A robot's head turns 45° each way on a hollow vertical spindle, through which its cables run. A servo beside the spindle must drive it.

Datum: the spindle's lower end face, z up.
- Spindle end: 39.98 mm outside, 24 mm bore, four M4 threads on a 32 mm circle, at 45° to x and y when the head looks straight ahead.
- Pinion: module 1, 24 teeth, centre 54.1 mm away, teeth from z 0 to −8. Stall torque at the pinion is 1.9 N m; at least 1.5 N m rated is needed at the spindle from 0.5 N m.
- Lower bearing's inner ring starts at z 7.6. A wave spring, 40.2 × 44 mm and 1.5 mm high when fitted, must press on it with 90 N.
- Fixed screw heads, 8.5 mm across, stand 35 mm from the axis, 62° either side of +y, from z 1.6 to 6.6. They must end the travel just past 45°.

Quantity: 1,200 a year.

The centre distance fixes the ratio: 108 teeth in all leave 84 here. That gives 0.5 × 84 / 24 = 1.75 N m, enough after modest losses.

At stall the tooth force is 6.65 / 0.042 = 158 N. Over 8 mm of face the root stress is about 46 MPa, so 6061-T6 will do. The blank is turned, drilled and tapped, then hobbed.

A 40.05 mm recess fits over the spindle's end and centres the gear. Four M4 screws pull it up. The hub round the recess is 44 mm across and rises 6.1 mm, so its rim carries the wave spring at its fitted height. The 24 mm bore continues the cable way and is chamfered below.

An M5 thread at 35 mm radius, on +y, takes a cap screw. Its 8.5 mm head meets the fixed heads at 48°.

The part in build123d (millimetres):

```python
"""Yaw gear. The spindle's end stands on z = 0; the hub carries the bearings' wave spring."""

import functools
import math
from build123d import *

Z = Vector(0, 0, 1)
UPRIGHT = (Align.CENTER, Align.CENTER, Align.MIN)
DRAFT = 1
CLEAR = {3: 3.4, 4: 4.5, 5: 5.5, 6: 6.6}  # clearance holes
MODULE = 1
YAW_TEETH = 84
GEAR_W = 8
GEAR_GAP = 9.6
SECTOR_HUB = 10
BACKLASH = 0.08
WAVE_SPRING_H = 1.5
YAW_BEARING = (40, 52, 7)
HOUSING_PCD = 70
SPINDLE_BORE = 24
SPINDLE_PCD = 32
TOP_Z = 967
TOP_T = 3
TOP = TOP_Z + TOP_T


def turned(radius, angle):
    return radius * math.cos(math.radians(angle)), radius * math.sin(math.radians(angle))


def ring_of(diameter, count, start=45, y=0):
    return [(a, b + y) for a, b in (turned(diameter / 2, start + 360 / count * k) for k in range(count))]


def slope(angle):
    return math.tan(math.radians(angle))


def peg(at, way, length, diameter, draft=DRAFT):
    """A boss or core pin: its diameter at the tip, from where it grows along way."""
    plane = Plane(at, z_dir=way)
    if not draft:
        return Solid.make_cylinder(diameter / 2, length, plane)
    return Solid.make_cone(diameter / 2, diameter / 2 + length * slope(draft), length, plane)


def lathed(outline):
    with BuildPart() as body:
        with BuildSketch(Plane.XZ):
            Polygon(*outline, align=None)
        revolve(axis=Axis.Z)
    return body.part


def rod(outline):
    """A turned piece from (diameter, z) pairs, closed on its axis."""
    return lathed([(0, outline[0][1]), *((d / 2, z) for d, z in outline), (0, outline[-1][1])])


@functools.cache
def toothed(teeth, first=0, last=None):
    """Involute teeth of 20 degrees, number 0 on +X; a sector if only some are asked for."""
    pitch, pressure = MODULE * teeth / 2, math.radians(20)
    base, root, tip = pitch * math.cos(pressure), pitch - 1.25 * MODULE, pitch + MODULE
    involute = lambda a: math.tan(a) - a
    half = lambda r: math.degrees((math.pi / 2 - BACKLASH / MODULE) / teeth + involute(pressure) - involute(math.acos(min(base / r, 1))))
    numbers = range(first, teeth if last is None else last + 1)
    with BuildSketch() as outline:
        with BuildLine():
            ends = []
            for k in numbers:
                flanks = [[turned(r, 360 / teeth * k + s * half(r)) for r in (root, pitch, tip)] for s in (-1, 1)]
                for flank in flanks:
                    ThreePointArc(*flank)
                Line(flanks[0][2], flanks[1][2])
                ends.append((flanks[0][0], flanks[1][0]))
            for (_, a), (b, _) in zip(ends, ends[1:] + ends[:1] * (last is None)):
                Line(a, b)
            if last is not None:
                Polyline(ends[-1][1], turned(SECTOR_HUB - 1, 360 / teeth * last + 80), turned(SECTOR_HUB - 1, 360 / teeth * first - 80), ends[0][0])
        make_face()
    return outline.sketch


GEAR_TOP = TOP - GEAR_GAP
LOWER_BEARING_Z = TOP_Z + 1
GEAR_SCREWS = ring_of(SPINDLE_PCD, 4)
GEAR_HUB_D, GEAR_HUB_H = YAW_BEARING[0] + 4, LOWER_BEARING_Z - WAVE_SPRING_H - GEAR_TOP
GEAR_INSIDE = [(SPINDLE_BORE + 3, -GEAR_W), (SPINDLE_BORE, 1.5 - GEAR_W), (SPINDLE_BORE, 0), (YAW_BEARING[0] + 0.05, 0), (YAW_BEARING[0] + 0.05, GEAR_HUB_H - 0.4), (YAW_BEARING[0] + 0.85, GEAR_HUB_H)]
YAW_DOG = (0, HOUSING_PCD / 2)  # an M5 cap screw in the gear, whose head meets the fixed screw heads

with BuildPart() as gear:
    extrude(toothed(YAW_TEETH), -GEAR_W)
    Cylinder(GEAR_HUB_D / 2, GEAR_HUB_H, align=UPRIGHT)
    add(rod(GEAR_INSIDE), mode=Mode.SUBTRACT)
    add([peg((*p, 0), -Z, GEAR_W, d, 0) for d, places in ((CLEAR[4], GEAR_SCREWS), (5, [YAW_DOG])) for p in places], mode=Mode.SUBTRACT)

result = gear.part
```
